- Closes a servo's gear room, carries the servo in its tray and limits its travel. Z in mm from the servo's underside, X from mid-length.
- Case below: seam Z 24.4, 40 x 19.8, with a lip of 37.7 x 17.5, 0.8 high, cut away to radius 2.2 round each screw.
- Tray: mounting face Z 26.7, 4.3 holes on 48 x 10, opening 41 x 20.5, 61 long at most.
- Four 2.0 thread-forming screws at X ±17.6, Y ±7.5, up to Z 29.6.
- Bushing 8.28 x 2.2 at X -10.1, Z 34.6 to 36.8, loaded with 68 N. A 6.0 shaft passes; the horn starts at Z 38.
- Pins 1.5: tops Z 35.1 at X 1.15 and Z 35.4 at X 10.15. Their gears end at Z 32.0, in a 4.2 recess, and at Z 34.0.
- Output gear's tab: 3 wide, radius 6.9, top Z 34.0, pointing to -X at neutral. Stop it at ±100 degrees against 0.38 N m.
- Gear wheels to clear: 17.0 across at X -10.1, up to Z 30.8; 14.5 across at X 1.15, Z 31.2 to 34.0; 15.4 across at X 10.15, Z 24.9 to 26.3.
- Label 11 x 15.2, centred at X 6.9.
- 200,000 a year; -20 to 60 °C.

Tabs, bearing seat, pin sockets and stops all belong to this cover, so I mould them as one piece in ABS with 1.1 mm walls. The tabs are 2.5 mm thick, each with a gusset running up the end wall.

A conical boss surrounds the bushing's 8.2 mm seat. It ends at Z 37.6, 0.4 mm below the horn, and keeps 0.8 mm of plastic over the bushing. A boss up to Z 38.0, where the horn starts, would leave no running gap, and the horn could rub. Short bosses under the roof hold the pins in 1.52 mm sockets. The centre one reaches into the gear's recess, so its pin stands 2.9 mm deep and is supported over 2.55 mm, between the 0.2 mm lead-in and the pin's own 0.15 mm end radius. The roof slopes down toward the far end, but a label pad stays level over the end pin, which needs the height. Only 0.35 mm of skin is left above that socket.

The stops are two wedges tied to roof and side wall. At about 5.9 mm radius they take 380 / 5.9 = 64 N. A 2 mm core hole keeps each wedge from becoming a thick lump that sinks. The screws form their own threads in 1.6 mm pilot holes, 6.5 mm deep.

The model, in build123d:

```python
"""Top cover."""

import math
from collections import namedtuple
from build123d import *

DRAFT = 0.5
SHUT_DRAFT = 4  # where steel shuts on steel
WALL = 1.1
FIT = 0.05  # a side, between case pieces
LEAD_IN = 0.3
ROOT_R = 0.3  # inside corners
CASE_L, CASE_W, CORNER_R = 40.0, 19.8, 1.1  # at the seam; it tilts into the standard tray opening of 41 x 20.5
SEAM_Z = 24.4
TOP_Z = 36.0
SCREW_PITCH = (35.2, 15.0)
Stage = namedtuple("Stage", "module pinion wheel pressure_angle shift pinion_thinning wheel_thinning")
STAGE_1 = Stage(0.3, 9, 51, 20, 0.35, 0.1, 0.1)
STAGE_4 = Stage(0.5, 13, 32, 25, 0, 0.1, 0)
OUTPUT_X = -10.1
CENTRE_X = OUTPUT_X + STAGE_4.module * (STAGE_4.pinion + STAGE_4.wheel) / 2
MOTOR_X = CENTRE_X + STAGE_1.module * (STAGE_1.pinion + STAGE_1.wheel) / 2
STOP_ANGLE = 100
CENTRE_PIN_L = 12.8
END_PIN_L = 7.8
CENTRE_PIN_Z, END_PIN_Z = 22.3, 27.6
SOCKET_D = 1.52
PIN_PLAY = 0.1
PIN_LEAD_IN = 0.2
CENTRE_BOSS_D = 3.6
END_BOSS_D = 3.0
END_PLAY = 0.2  # of each gear stack
FIRST_Z = 23.5
FIRST_H = 3.2
SECOND_Z = 24.9
SECOND_H = 9.1
THIRD_Z = FIRST_Z + FIRST_H
THIRD_H = 7.3
THIRD_RECESS = (4.2, 2.0)
SHOULDER_Z = 34.4
STOP_TAB_W = 3.0
SPLINE_Z = 38.0  # where the horn starts; the boss ends 0.4 below it, so that the horn runs free
BUSHING_Z = SHOULDER_Z + END_PLAY
BUSHING_H = 2.2
BUSHING_SEAT_D = 8.2
BUSHING_LEAD_IN = 0.6  # at its seat, with room for its gate mark
EDGE_R, CROWN_R = 0.6, 0.8
BEVEL_L, BEVEL_H = 1.5, 2.0  # at the cable end
SHOULDER_X, SHOULDER_DROP = 0.3, 3.8
PAD_L, PAD_W, PAD_FLARE, PAD_R = 13.3, 16.8, 0.3, 0.4
TAB_Z, TAB_T, TAB_SPAN, TAB_W, TAB_R, TAB_EDGE_R = 26.7, 2.5, 55.2, 17.4, 1.3, 0.3
MOUNT_PITCH, MOUNT_D = (48, 10), 4.3  # standard servo mounting holes
GUSSET_W, GUSSET_H, GUSSET_X = 1.2, 2.0, 23.8
RELIEF_X, RELIEF = 18.8, 0.1  # the skirt steps in under each tab, flush with the middle case's end
COVER_L = CASE_L + 2 * RELIEF
RECESS_X, RECESS_W, RECESS_DEPTH, RECESS_R = (-17.6, -0.1), 16.8, 0.3, 1.2
BULGE_R, BUTTON_R, BUTTON_H = 3.4, 2.0, 0.2
DIMPLE_X, DIMPLE_Y, DIMPLE_D, DIMPLE_DEPTH = -2.3, 5.2, 3.2, 0.15
BOSS_FOOT_D, BOSS_TOP_D, BOSS_Z, BOSS_BLEND_R, SHAFT_HOLE_D = 12.6, 9.8, 37.6, 1.0, 6.6
LABEL_X, LABEL_L, LABEL_W, LABEL_T, LABEL_R, LABEL_GAP = 6.9, 11.0, 15.2, 0.15, 0.5, 0.15
CEILING_Z = TOP_Z - RECESS_DEPTH - WALL
SCREW_BOSS_R, PILOT_D, PILOT_DEPTH = 1.9, 1.6, 6.5
STOP_Z, STOP_R, STOP_L, STOP_FOOT_L = 31.3, 4.9, 2.6, 7.5
STOP_CORE_D, STOP_CORE_AT = 2.0, (2.5, 2.7)
DECK_Z = 23.1
SCREW_D = 2.0
ON_BASE = (Align.CENTER, Align.CENTER, Align.MIN)
ON_TOP = (Align.CENTER, Align.CENTER, Align.MAX)


def lean(height, angle=DRAFT):
    return height * math.tan(math.radians(angle))


def level(z):
    return Plane.XY.offset(z)


def downward(sketch):
    """The same sketch facing down, so that it is extruded and drafted toward the bottom."""
    return [-face for face in sketch.faces()]


def circles(part, z, *diameters):
    """The circular edges of these diameters at height z."""
    return part.edges().filter_by(GeomType.CIRCLE).filter_by(lambda e: abs(e.arc_center.Z - z) < 0.01 and any(abs(2 * e.radius - d) < 0.1 for d in diameters))


def case_outline(z, inset=0.0, length=CASE_L):
    """The case's outline at height z; its draft makes it wider toward the bottom."""
    grow = lean(SEAM_Z - z) - inset
    with BuildSketch(level(z)) as outline:
        RectangleRounded(length + 2 * grow, CASE_W + 2 * grow, max(CORNER_R + grow, LEAD_IN))
    return outline.sketch


def corner_blocks(z, radius, reach=None):
    """Four blocks, each rounded about a screw and reaching out to its corner of the case."""
    reach = reach or CASE_W / 2 - SCREW_PITCH[1] / 2 - WALL / 2
    with BuildSketch(level(z)) as blocks:
        with Locations((SCREW_PITCH[0] / 2 - radius, SCREW_PITCH[1] / 2 - radius)):
            Rectangle(radius + reach, radius + reach, align=(Align.MIN, Align.MIN))
        fillet(blocks.vertices().group_by(Axis.X)[0].sort_by(Axis.Y)[0], radius)
        mirror(about=Plane.YZ)
        mirror(about=Plane.XZ)
    return blocks.sketch


def disc(z, diameter, x=0.0):
    with BuildSketch(level(z)) as sketch:
        with Locations((x, 0)):
            Circle(diameter / 2)
    return sketch.sketch


def oblong(z, x0, x1, y0, y1):
    with BuildSketch(level(z)) as sketch:
        with Locations(((x0 + x1) / 2, (y0 + y1) / 2)):
            Rectangle(abs(x1 - x0), abs(y1 - y0))
    return sketch.sketch


def shoulder_profile(below=0.0):
    """The top cover's side view: level over the output, sloping down over the motor. below: that far inside it."""
    end = (CASE_L if below else COVER_L) / 2
    top = CEILING_Z if below else TOP_Z
    knee = SHOULDER_X + (TOP_Z - top - below) * (end - SHOULDER_X) / SHOULDER_DROP
    with BuildSketch(Plane.XZ) as profile:
        Polygon((-end, DECK_Z), (end, DECK_Z), (end, TOP_Z - SHOULDER_DROP - below), (knee, top),
                (-end + BEVEL_L + below / 2, top), (-end, TOP_Z - BEVEL_H - 2 * below), align=None)
    return profile.sketch


def under_tabs():
    """Side view of the two places under the tabs where the skirt steps in."""
    foot = RELIEF_X - lean(TAB_Z - DECK_Z, SHUT_DRAFT)
    with BuildSketch(Plane.XZ) as profile:
        Polygon((foot, DECK_Z), (TAB_SPAN, DECK_Z), (TAB_SPAN, TAB_Z), (RELIEF_X, TAB_Z), align=None)
        mirror(about=Plane.YZ)
    return profile.sketch


ramp_drop = SHOULDER_DROP + EDGE_R

def crown_edges(part):
    return part.edges().filter_by(lambda e: e.bounding_box().min.Z > TAB_Z and (abs(e.center().Y) > 1 or abs(e.center().X) > RELIEF_X - FIT))

def pad_edges(part):
    return (part.edges() - part.edges().group_by(Axis.Z)[0]).filter_by(lambda e: e.center().X > 1)

with BuildPart() as cover:
    extrude(case_outline(SEAM_Z, length=COVER_L), amount=TOP_Z - SEAM_Z, taper=DRAFT)
    extrude(shoulder_profile(), amount=CASE_W, both=True, mode=Mode.INTERSECT)
    fillet(crown_edges(cover), CROWN_R)

    # The label pad stays level over the second gear, then drops at 45 degrees
    with BuildPart() as pad:
        loft([oblong(TOP_Z, 0, PAD_L, -PAD_W / 2, PAD_W / 2),
              oblong(TOP_Z - ramp_drop, 0, PAD_L + ramp_drop, -PAD_W / 2 - PAD_FLARE, PAD_W / 2 + PAD_FLARE)])
        fillet(pad_edges(pad), PAD_R)

    # Mounting tabs with their gussets, and the step under them
    with BuildPart(mode=Mode.SUBTRACT):
        extrude(under_tabs(), amount=CASE_W, both=True)
        extrude(downward(case_outline(TAB_Z, RELIEF, COVER_L)), amount=TAB_Z - DECK_Z, taper=DRAFT, mode=Mode.SUBTRACT)
    with BuildSketch(level(TAB_Z)):
        RectangleRounded(TAB_SPAN, TAB_W, TAB_R)
    extrude(amount=TAB_T, taper=DRAFT)
    fillet(cover.edges().filter_by_position(Axis.Z, TAB_Z + TAB_T - FIT, TAB_Z + TAB_T + FIT).filter_by(lambda e: abs(e.center().X) > MOUNT_PITCH[0] / 2 - WALL), TAB_EDGE_R)
    tab_tops = cover.edges().filter_by(Axis.Y).filter_by_position(Axis.Z, TAB_Z + FIT, TAB_Z + TAB_T + FIT)
    fillet(tab_tops.filter_by_position(Axis.X, -COVER_L / 2, COVER_L / 2), ROOT_R)
    with GridLocations(*MOUNT_PITCH, 2, 2):
        Cylinder(MOUNT_D / 2, TOP_Z, align=ON_BASE, mode=Mode.SUBTRACT)
    with BuildSketch(Plane.XZ):
        with Locations((0, TAB_Z + TAB_T)):
            Polygon((-GUSSET_X, 0), (GUSSET_X, 0), (CASE_L / 2 - RELIEF, GUSSET_H), (RELIEF - CASE_L / 2, GUSSET_H), align=None)
    extrude(amount=GUSSET_W / 2, both=True)

    # The face: recess, dimples, label seat, the button over the centre pin, and the conical boss
    recess_z = TOP_Z - RECESS_DEPTH
    with BuildSketch(level(recess_z)) as recess:
        with Locations((sum(RECESS_X) / 2, 0)):
            Rectangle(RECESS_X[1] - RECESS_X[0], RECESS_W)
        with Locations((CENTRE_X, 0)):
            Circle(BULGE_R, mode=Mode.SUBTRACT)
        fillet(recess.vertices(), RECESS_R)
    extrude(amount=RECESS_DEPTH, mode=Mode.SUBTRACT)
    with Locations((DIMPLE_X, DIMPLE_Y, recess_z), (DIMPLE_X, -DIMPLE_Y, recess_z)):
        Cone(DIMPLE_D / 2 - DIMPLE_DEPTH / 2, DIMPLE_D / 2, DIMPLE_DEPTH, align=ON_TOP, mode=Mode.SUBTRACT)
    extrude(disc(TOP_Z, 2 * BUTTON_R, CENTRE_X), amount=BUTTON_H)
    with BuildSketch(level(TOP_Z - LABEL_T)):
        with Locations((LABEL_X, 0)):
            RectangleRounded(LABEL_L + 2 * LABEL_GAP, LABEL_W + 2 * LABEL_GAP, LABEL_R + LABEL_GAP)
    extrude(amount=WALL, mode=Mode.SUBTRACT)
    with Locations((OUTPUT_X, 0, recess_z)):
        Cone(BOSS_FOOT_D / 2, BOSS_TOP_D / 2, BOSS_Z - recess_z, align=ON_BASE)
    fillet(circles(cover, recess_z, BOSS_FOOT_D), BOSS_BLEND_R)
    fillet(circles(cover, BOSS_Z, BOSS_TOP_D), PAD_R)

    # The gear room
    with BuildPart(mode=Mode.SUBTRACT) as room:
        extrude(case_outline(SEAM_Z, WALL), amount=CEILING_Z - SEAM_Z, taper=DRAFT)
        extrude(shoulder_profile(WALL), amount=CASE_W, both=True, mode=Mode.INTERSECT)
        fillet(crown_edges(room), ROOT_R - FIT)
        with BuildPart() as under_pad:
            half, ramp_x = PAD_W / 2 - WALL, PAD_L + TOP_Z - CEILING_Z - WALL * math.sqrt(2)
            loft([oblong(CEILING_Z, 0, ramp_x, -half, half), oblong(CEILING_Z - ramp_drop, 0, ramp_x + ramp_drop, -half - PAD_FLARE, half + PAD_FLARE)])
            fillet(pad_edges(under_pad), ROOT_R)
        extrude(downward(corner_blocks(CEILING_Z, SCREW_BOSS_R)), amount=CEILING_Z - SEAM_Z, taper=DRAFT, mode=Mode.SUBTRACT)
    with Locations((0, 0, SEAM_Z)):
        with GridLocations(*SCREW_PITCH, 2, 2):
            Cone(PILOT_D / 2, PILOT_D / 2 - lean(PILOT_DEPTH), PILOT_DEPTH, align=ON_BASE, mode=Mode.SUBTRACT)
            Cone(SCREW_D / 2, PILOT_D / 2 - LEAD_IN, 2 * LEAD_IN, align=ON_BASE, mode=Mode.SUBTRACT)

    # Two cored wedges, tied to roof and side wall, that stop the output gear's tab
    with BuildSketch(level(CEILING_Z)) as stops:
        nose = Vector(STOP_TAB_W / 2, STOP_R).rotate(Axis.Z, 90 - STOP_ANGLE)
        with Locations((OUTPUT_X + nose.X, nose.Y)):
            reach = CASE_W / 2 - WALL / 2 - nose.Y
            Polygon((0, 0), (STOP_L, 0), (STOP_FOOT_L, reach), (lean(reach, STOP_ANGLE - 90), reach), align=None)
            with Locations(STOP_CORE_AT):
                Circle(STOP_CORE_D / 2, mode=Mode.SUBTRACT)
        mirror(about=Plane.XZ)
    extrude(downward(stops.sketch), amount=CEILING_Z - STOP_Z, taper=DRAFT)

    # Bushing seat and pin sockets
    extrude(disc(CEILING_Z, BUSHING_SEAT_D, OUTPUT_X), amount=BUSHING_Z + BUSHING_H - CEILING_Z, mode=Mode.SUBTRACT)
    fillet(circles(cover, BUSHING_Z + BUSHING_H, BUSHING_SEAT_D), ROOT_R)
    extrude(disc(CEILING_Z, BUSHING_SEAT_D + 2 * BUSHING_LEAD_IN, OUTPUT_X), amount=BUSHING_LEAD_IN + FIT, taper=45, mode=Mode.SUBTRACT)
    extrude(disc(CEILING_Z, SHAFT_HOLE_D, OUTPUT_X), amount=SPLINE_Z - CEILING_Z, mode=Mode.SUBTRACT)
    for x, boss_d, gear_top, pin_top in ((CENTRE_X, CENTRE_BOSS_D, THIRD_Z + THIRD_H - THIRD_RECESS[1], CENTRE_PIN_Z + CENTRE_PIN_L),
                                         (MOTOR_X, END_BOSS_D, SECOND_Z + SECOND_H, END_PIN_Z + END_PIN_L)):
        mouth_z = gear_top + END_PLAY
        extrude(downward(disc(CEILING_Z, boss_d, x)), amount=CEILING_Z - mouth_z, taper=DRAFT)
        fillet(circles(cover, CEILING_Z, boss_d), ROOT_R)
        extrude(disc(mouth_z, SOCKET_D, x), amount=pin_top + PIN_PLAY - mouth_z, mode=Mode.SUBTRACT)
        extrude(disc(mouth_z, SOCKET_D + 2 * PIN_LEAD_IN, x), amount=LEAD_IN, taper=45, mode=Mode.SUBTRACT)

result = cover.part
```
